The head of a crawling infant robot holds an air sampler at the mouth and gets knocked: allow 100 N sideways, 50 mm above the neck's centre and 23 mm ahead of it. It sits on a round plug, 44 mm in diameter and 16 mm high, whose axis leans forward at 62 degrees from level. The plug has an M3 thread in its left and right sides, 9 mm up. The sampler's holder is a 34 mm round cup facing straight ahead. Its back lies 68 mm ahead of the neck's centre and 17 mm above it, with two M3 screws 8 mm above and below the cup's axis; sampler and hoses weigh 0.2 kg. Keep the head within 130 mm long, 115 mm wide and 130 mm tall. The yearly need is two.

A hollow, rounded head with two precise seats at different angles suits powder printing in PA12. The powder leaves through the neck, where a 36 mm opening stays free above the plug.

The skin is 2.5 mm thick. The neck socket is 44.4 mm wide and 16.5 mm deep with about 3.3 mm of wall, so a side knock is carried by the socket's length and the two M3 screws keep the head from lifting off or turning. A 0.8 mm lead-in starts it on the plug. The screws enter from the sides through bosses, with 3.8 mm of nylon under their heads.

At the mouth a 34.4 mm round pocket centres the cup. Behind it the wall is 9.5 mm thick, enough for two insert holes 7.5 mm deep that do not break through. The outside measures about 112 x 100 x 116 mm.

The model, in CadQuery:

```python
"""Head, in the robot's coordinates: x ahead, y to the left, z up. The neck's centre, at the plug's foot, lies at (137, 0, 195)."""

import math
import cadquery as cq

HEAD = [  # neck to crown
    (160, 179, 102, 209, 0, 37, 2.5), (177, 176, 101, 217, 0, 40, 2.4), (195, 179, 102, 227, 0, 43, 2.3), (209, 197, 101, 238, 0, 47, 2.3),
    (213, 222, 102, 251, 0, 50, 2.3), (213, 247, 108, 264, 0, 49, 2.2), (207, 268, 120, 277, 0, 41, 2.1), (191, 283, 139, 288, 0, 26, 2),
    (172, 291, 158, 292, 0, 7, 2)]
HEAD_WALL = 2.5
PRINT_PLAY = 0.2
SHOULDER = cq.Vector(121, 0, 165)
CHEST_SLOPE = 62  # of the neck's axis, in degrees from level
BOSS_D = 10
NECK_AT = 34
NECK_D = 44
NECK_H = 16
NECK_SCREW = 9
INSERT_HOLE = 7.5
SAMPLER_AT = (208, 0, 212)
CUP_D = 34
CUP_FLOOR = 3
CUP_SCREWS = [(8, 0), (-8, 0)]
UP = cq.Vector(math.cos(math.radians(CHEST_SLOPE)), 0, math.sin(math.radians(CHEST_SLOPE)))
NECK = cq.Plane(SHOULDER + UP * NECK_AT, xDir=(UP.z, 0, -UP.x), normal=UP)
NECK_SIDE = cq.Plane(NECK.origin + UP * NECK_SCREW, xDir=NECK.xDir, normal=(0, 1, 0))
FACE = cq.Plane(SAMPLER_AT, xDir=(0, 0, -1), normal=(1, 0, 0))


def row_at(rows, t):
    """The row at place t, on a smooth curve through the given ones."""
    k = min(max(int(t), 0), len(rows) - 2)
    b, c, s = rows[k], rows[k + 1], t - k
    a = rows[k - 1] if k else [2 * p - q for p, q in zip(b, c)]
    d = rows[k + 2] if k + 2 < len(rows) else [2 * q - p for p, q in zip(b, c)]
    return [q + s * (r - p + s * (2 * p - 5 * q + 4 * r - u + s * (3 * (q - r) + u - p))) / 2 for p, q, r, u in zip(a, b, c, d)]


def inner_row(rows, t, wall):
    """That row, moved inward by a wall."""
    row, step = row_at(rows, t), [q - p for p, q in zip(row_at(rows, t - 0.2), row_at(rows, t + 0.2))]
    under, over, depth = math.hypot(*step[:2]), math.hypot(*step[2:4]), math.dist(row[:2], row[2:4])
    along = ((step[0] + step[2]) * (row[3] - row[1]) - (step[1] + step[3]) * (row[2] - row[0])) / depth / 2
    return [row[0] - wall * step[1] / under, row[1] + wall * step[0] / under, row[2] + wall * step[3] / over, row[3] - wall * step[2] / over,
            row[4], row[5] - wall * abs(along) / math.hypot(along, step[5]), row[6]]


def on_row(row, turn):
    """A point of a row's outline: turn 0 is in front, a quarter is toward +y."""
    x0, z0, x1, z1, y, half, n = row
    c, s = math.cos(math.tau * turn), math.sin(math.tau * turn)
    r = (abs(c) ** n + abs(s) ** n) ** (-1 / n)
    return cq.Vector((x0 + x1 + (x0 - x1) * r * c) / 2, y + half * r * s, (z0 + z1 + (z0 - z1) * r * c) / 2)


def body(rows, wall=0.0):
    """The smooth solid through the rows; with a wall, the room inside it."""
    outlines = [[on_row(inner_row(rows, k / 2, wall), (i + 0.5) / 24) for i in range(24)] for k in range(2 * len(rows) - 1)]
    wires = [cq.Wire.assembleEdges([cq.Edge.makeSpline(points, periodic=True, parameters=list(range(25)))]) for points in outlines]
    return cq.Workplane(obj=cq.Solid.makeLoft(wires))


def below_neck(height, size=600):
    """All that lies below a height on the neck's axis."""
    return cq.Workplane(NECK).workplane(offset=height).rect(size, size).extrude(-size)


def post(plane, d, start, end):
    """A round bar that stands square on a plane."""
    return cq.Workplane(plane).workplane(offset=start).circle(d / 2).extrude(end - start)


def neck_screws(d, start, end):
    """Round bars along the neck's two screws, from start to end on either side."""
    bar = post(NECK_SIDE, d, start, end)
    return bar.union(bar.mirror("XZ"))


room = (
    body(HEAD, HEAD_WALL)
    .cut(below_neck(HEAD_WALL))
    .cut(post(NECK, NECK_D + 7, -1, NECK_H + 3))
    .cut(post(FACE, CUP_D + 5, -CUP_FLOOR - INSERT_HOLE - 2, 12))
    .cut(neck_screws(BOSS_D, NECK_D / 2, NECK_D / 2 + 30))
)

head = body(HEAD).cut(below_neck(0)).cut(room)

# socket of the neck plug
head = (
    head.cut(post(NECK, NECK_D + 2 * PRINT_PLAY, 0, NECK_H + 0.5))
    .cut(post(NECK, NECK_D - 8, 0, NECK_H + 5))
    .cut(cq.Workplane(obj=cq.Solid.makeCone(NECK_D / 2 + 1, NECK_D / 2, 1, NECK.origin, UP)))
)

screw_seat = NECK_D / 2 + 4
head = (
    head.cut(neck_screws(3.4, screw_seat - 6, screw_seat + 6))
    .cut(neck_screws(6.4, screw_seat, screw_seat + 25))
)

cup_screws = cq.Workplane(FACE).workplane(offset=-CUP_FLOOR).pushPoints(CUP_SCREWS).circle(2).extrude(-INSERT_HOLE)
head = (
    head.cut(post(FACE, CUP_D + 2 * PRINT_PLAY, -CUP_FLOOR, 20 - CUP_FLOOR))
    .cut(cup_screws)
)

result = head
```
